This is the inner wall of a small robot's right track, joining wheels, idler and outer skirt to the hull. Points are x/z in mm: x rearward, z from the ground.

- Hull and gear case have 2 mm screw holes at -57/37, -35/37, 0/49, 12/37, 56/35, 56/44, 69.4/34 and 69.4/48. A hull ledge starts at z 53.4 and ends at x 48.
- The skirt, 42 mm outboard, has holes at -70.3/36.4, -70.3/45.4, -7.4/35.5, -7.4/46, 25.4/35.7, 25.4/44.9 and 67.5/42.
- Pivots with 3.2 mm feet sit at x -53.5, -1 and 51.5, z 23.5. Their 6.6 mm high arms hang 37° down and swing up 20°; both ends need stops, 99 N shared with the skirt.
- Idler axle: 3 x 40 mm at -91.5/45.5, 70 N plus wall knocks; a worn track needs a slacker position.
- The 40 mm track's horns hang 4.2 mm.
- An upright 5.5 mm spring ends at 68/40.
- Dry rooms; 100 a year.

Everything on this wall points into the track bay, so I print it in PETG, flat on its hull face, with the posts standing up. The wall is 3.2 mm thick. Screw heads would foul the track, so they sink 1.8 mm into it.

Posts 42 mm long carry the skirt. Layers lie across them, their weak direction, so the two nearest the idler are 10 mm wide to take knocks. Their tops end at z 48.4. Arched ledges beside them hold the track's edges at z 53.2, where the horns reach down to 49 and pass clear.

Lobes reach down to z 15 round the reamed pivot holes. Below each pivot a wedge holds the arms at 37°, and a saddle above stops them after 20°. Both stand 4 mm into the bay.

The idler boss has two blind seats 4.6 mm apart, the second for a worn track with one link removed. The rear post has a cup under its middle for the upright spring.

The part in build123d (millimetres):

```python
"""Right side plate."""

import math
from functools import cache
from build123d import *

OUT = (0, 1, 0)
BASE = (Align.CENTER, Align.CENTER, Align.MIN)
PILOT = 1.6  # for 2 mm tapping screws
CLEAR = 2.4
GAP = 0.3  # between printed pieces that move
RUNNING = 0.05  # of pins and shafts in reamed holes
SINK_D, SINK = 4.4, 1.8  # counterbore that takes the whole head of a tapping screw
PLATE = 3.2
BAY = 42  # between side plate and skirt: 1 each side of the track, which its horns keep within 0.75
BAY_BEVEL = 0.6  # leads the links in between plate and skirt
HULL_SCREWS = [(-57, 37), (-35, 37), (0, 49), (12, 37)]
PLATE_TOP, PLATE_BOTTOM, PLATE_NOSE, PLATE_END = 53.2, 28, -96, 73
LOBE_BOTTOM, LOBE_FOOT, LOBE_ROOT, LOBE_R, LOBE_BLEND = 15, 8.8, 11.1, 7, 6
POSTS = [(-70.3, 36.4, 45.4), (-7.4, 35.5, 46), (25.4, 35.7, 44.9)]  # x, lower and upper screw
POST_W, POST_TOP = 6, 48.4
BEAM_W, BEAM_BOTTOM, NOTCH_HALF = 10, 38.4, 5.2  # the two front posts, which take a knock on the idler
TAIL_SCREW, TAIL_POST_W = (67.5, 42), 6.6
LINK_IN = 1.6
GROUSER = 3.2
PIN_Z = GROUSER
BOGIE_X = -53.5
BOGIE_STEP = 52.5
BOGIE_XS = [BOGIE_X + k * BOGIE_STEP for k in range(3)]
ARM, ARM_ANGLE, ARM_TRAVEL = 18.2, 37, 20
ARM_H = 6.6
LEG_T = 4
ARM_HALF = BAY / 2 - GAP
LEG_IN = ARM_HALF - LEG_T
WHEEL_R = 7.75
WHEEL_Z = PIN_Z + LINK_IN + WHEEL_R
PIVOT_Z = WHEEL_Z + ARM * math.sin(math.radians(ARM_ANGLE))
PIVOT_FOOT_D = 3.2
STOP_L, STOP_HALF, STOP_TAPER = 4, 4.5, 1
BUMP_FROM, BUMP_TO, BUMP_TOP = 4, 8.8, 6.8  # along the arm, and above the pivot
SPRING_FITTED = 20
SPRING_SEAT_D = 6.2
SPRING_SEAT = 1.5
TAIL_SPRING_X, TAIL_SPRING_Z = 68, 20
IDLER = (-91.5, 45.5)
IDLER_AXLE_D, IDLER_AXLE_L, AXLE_BOSS_D, AXLE_BOSS_L = 3, 40, 7, BAY / 2 - LEG_IN
IDLER_SEATS = [IDLER, (IDLER[0] + 4, IDLER[1] + 2.2)]  # the second eases the track by half a link: a worn one is set with it and one link less
SKID, SKID_R, SKID_W = (57.5, 50.9), 7.3, 4.5
POST_SKID_L = 10
STRUT_SCREWS, BULKHEAD_SCREWS = [(56, 35), (56, 44)], [(69.4, 34), (69.4, 48)]


def polar(centre, radius, angle):
    return centre[0] + radius * math.cos(math.radians(angle)), centre[1] + radius * math.sin(math.radians(angle))


def heading(a, b):
    return math.degrees(math.atan2(b[1] - a[1], b[0] - a[0]))


SKIRT_SCREWS = [(x, z) for x, *heights in POSTS for z in heights] + [TAIL_SCREW]
POST_XS = [x for x, *_ in POSTS] + [TAIL_SCREW[0]]
PLATE_SCREWS = HULL_SCREWS + STRUT_SCREWS + BULKHEAD_SCREWS
PIVOTS = [(x, PIVOT_Z) for x in BOGIE_XS]


def side_plane(y):
    """The plane of the side view at y: its coordinates are x and z."""
    return Plane.XZ.offset(-y)


def rounded(corners):
    """An outline through (x, y) or (x, y, corner radius)."""
    with BuildSketch() as outline:
        Polygon(*[corner[:2] for corner in corners], align=None)
        for x, y, radius in (corner for corner in corners if len(corner) == 3):
            fillet(outline.vertices().sort_by_distance((x, y, 0))[0], radius)
    return outline.sketch


def rods(places, diameter, y0, y1, lead_in=0):
    """Cylinders along y, as bosses or holes; a lead-in widens the end at y0."""
    way = math.copysign(1, y1 - y0)
    with BuildPart() as cylinders:
        with Locations(*[Plane((x, y0, z), z_dir=(0, way, 0)) for x, z in places]):
            Cylinder(diameter / 2, abs(y1 - y0), align=BASE)
            if lead_in:
                Cone(diameter / 2 + lead_in, diameter / 2, lead_in, align=BASE)
    return cylinders.part


def lobe(x):
    """Corners of the lobe round a pivot, from front to rear."""
    return [(x - LOBE_ROOT, PLATE_BOTTOM, LOBE_BLEND), (x - LOBE_FOOT, LOBE_BOTTOM, LOBE_R), (x + LOBE_FOOT, LOBE_BOTTOM, LOBE_R), (x + LOBE_ROOT, PLATE_BOTTOM, LOBE_BLEND)]


FIRST_LOBE = [(BOGIE_X - LOBE_ROOT, 26.6, 4.5), *lobe(BOGIE_X)[1:]]


def bay_wall(outline, way):
    """A plate from y = 0 outward, with a bevel round the face that looks that way, into the bay."""
    with BuildPart() as wall:
        with BuildSketch(side_plane(0)):
            add(outline)
        extrude(amount=PLATE, dir=OUT)
        chamfer(wall.faces().sort_by(Axis.Y)[-1 if way > 0 else 0].outer_wire().edges(), BAY_BEVEL)
    return wall.part


def idler_boss(y, way):
    """Both blind seats of the idler's axle"""
    face = y + way * AXLE_BOSS_L
    depth = (IDLER_AXLE_L - BAY) / 2 + AXLE_BOSS_L + GAP
    with BuildPart() as boss:
        with BuildSketch(side_plane(y)):
            with Locations(tuple(sum(pair) / 2 for pair in zip(*IDLER_SEATS))):
                SlotCenterToCenter(math.dist(*IDLER_SEATS), AXLE_BOSS_D, rotation=heading(*IDLER_SEATS))
        extrude(amount=AXLE_BOSS_L, dir=(0, way, 0))
        add(rods(IDLER_SEATS, IDLER_AXLE_D + 0.25, face, face - way * depth, 0.2), mode=Mode.SUBTRACT)
    return boss.part


def wedge(half, lower=0):
    """The outline under a pivot that both arms hang on."""
    apex = (ARM_H / 2 + 0.02 + lower) / math.cos(math.radians(ARM_ANGLE))
    shoulder, foot = apex + half * math.tan(math.radians(ARM_ANGLE)), LOBE_BOTTOM + BAY_BEVEL - PIVOT_Z
    return rounded([(0, -apex), (-half, -shoulder), (-half, foot), (half, foot), (half, -shoulder)])


def arm_stops(xs, y, way):
    """Under each pivot the wedge, tapered at its end to go in between the arms, and above it the saddle that ends their travel."""
    rise = ARM_TRAVEL - ARM_ANGLE
    near, far = (polar(polar((0, 0), along, rise), ARM_H / 2 + 0.02, rise + 90) for along in (BUMP_FROM, BUMP_TO))
    saddle = [(2, ARM_H / 2 + 0.7), near, far, (far[0], BUMP_TOP)]
    with BuildPart() as stop:
        for reach, outline in ((STOP_L - STOP_TAPER, wedge(STOP_HALF)), (STOP_L, wedge(STOP_HALF - STOP_TAPER, BAY_BEVEL))):
            with BuildSketch(side_plane(way * reach)):
                add(outline)
        loft()
        with BuildSketch(side_plane(-way * BAY_BEVEL)):
            add(wedge(STOP_HALF))
        extrude(amount=BAY_BEVEL + STOP_L - STOP_TAPER, dir=(0, way, 0))
        with BuildSketch(side_plane(-way * BAY_BEVEL)):  # saddle
            Polygon(*saddle, *[(-x, z) for x, z in reversed(saddle)], align=None)
        extrude(amount=BAY_BEVEL + STOP_L, dir=(0, way, 0))
    return [Pos(x, y, PIVOT_Z) * stop.part for x in xs]


def skid(y0, y1):
    """The arched ledge that lifts the edge of the track's upper run"""
    with BuildPart() as ledge:
        with BuildSketch(side_plane(y0)):
            with Locations(SKID):
                Circle(SKID_R)
            with Locations((SKID[0], PLATE_TOP)):
                Rectangle(2 * SKID_R, SKID_R, align=(Align.CENTER, Align.MIN), mode=Mode.INTERSECT)
        extrude(amount=abs(y1 - y0), dir=(0, y1 - y0, 0))
    return ledge.part


def post_skids(xs, foot, y0, y1):
    """Arches that carry the edges of the upper run when a load slackens it, so that its horns pass over the posts"""
    with BuildPart() as arches:
        for x in xs:
            with BuildSketch(side_plane(y0)):
                with Locations((x, PLATE_TOP - SKID_R)):
                    Circle(SKID_R)
                with Locations((x, foot)):
                    Rectangle(POST_SKID_L, 2 * SKID_R, align=(Align.CENTER, Align.MIN), mode=Mode.INTERSECT)
            extrude(amount=abs(y1 - y0), dir=(0, y1 - y0, 0))
    return arches.part


@cache
def make_right_side_plate():
    """y = 0 on the face that lies on the hull."""
    middle, cup = PLATE + BAY / 2, TAIL_SPRING_Z + SPRING_FITTED - SPRING_SEAT
    nose = [(PLATE_NOSE, PLATE_TOP, 4.5), (PLATE_NOSE, 34.5, 5)]
    with BuildPart() as plate:
        add(bay_wall(rounded([*nose, *FIRST_LOBE, *lobe(BOGIE_XS[1]), *lobe(BOGIE_XS[2]), (PLATE_END, PLATE_BOTTOM, 3), (PLATE_END, PLATE_TOP, 3)]), 1))
        with BuildSketch(side_plane(0)):  # foot of the skid
            with Locations((SKID[0], PLATE_TOP)):
                Rectangle(2 * math.sqrt(SKID_R**2 - (PLATE_TOP - SKID[1]) ** 2), 2 * BAY_BEVEL, align=(Align.CENTER, Align.MAX))
        extrude(amount=PLATE, dir=OUT)
        add(skid(0, PLATE + SKID_W))
        with BuildSketch(side_plane(PLATE)):  # posts that carry the skirts
            for x, low, high in POSTS:
                high = min(high, POST_TOP - POST_W / 2)
                with Locations((x, (low + high) / 2)):
                    SlotCenterToCenter(high - low, POST_W, rotation=90)
            for x in POST_XS[:2]:
                front, rear = x - BEAM_W / 2, x + BEAM_W / 2
                add(rounded([(front, BEAM_BOTTOM, 1.5), (rear, BEAM_BOTTOM, 1.5), (rear, POST_TOP, 4), (front, POST_TOP, 4)]))
            with Locations((TAIL_SCREW[0], cup)):
                RectangleRounded(TAIL_POST_W, TAIL_POST_W, 1, align=(Align.CENTER, Align.MIN))
        extrude(amount=BAY, dir=OUT)
        with BuildSketch(Plane.YZ.offset(POST_XS[1])):  # room for the middle bogie's spring block, under the beam
            bottom, ramp = POSTS[1][1] - POST_W / 2, 8.4
            Polygon((middle - NOTCH_HALF - ramp, bottom), (middle + NOTCH_HALF + ramp, bottom), (middle + NOTCH_HALF, BEAM_BOTTOM), (middle - NOTCH_HALF, BEAM_BOTTOM), align=None)
        extrude(amount=POST_W, both=True, mode=Mode.SUBTRACT)
        with Locations((TAIL_SPRING_X, middle, cup)):  # cup of the tail spring, between the sprocket's rows of teeth
            Cylinder(SPRING_SEAT_D / 2 + 1.1, 2 * SPRING_SEAT, align=BASE)
            Cylinder(SPRING_SEAT_D / 2, SPRING_SEAT, align=BASE, mode=Mode.SUBTRACT)
        add(arm_stops(BOGIE_XS, PLATE, 1))
        add(post_skids(POST_XS, POST_TOP - 4.4, PLATE - BAY_BEVEL, PLATE + SKID_W))
        add(idler_boss(PLATE, 1))
        add(rods(PIVOTS, PIVOT_FOOT_D + RUNNING, 0, PLATE), mode=Mode.SUBTRACT)
        add(rods(SKIRT_SCREWS, PILOT, PLATE + BAY, PLATE + BAY - 6), mode=Mode.SUBTRACT)
        add(rods(PLATE_SCREWS, CLEAR, 0, PLATE), mode=Mode.SUBTRACT)
        add(rods(PLATE_SCREWS, SINK_D, PLATE - SINK, PLATE + SKID_W), mode=Mode.SUBTRACT)  # no head stands in the track's lane
    return plate.part


result = make_right_side_plate()
```
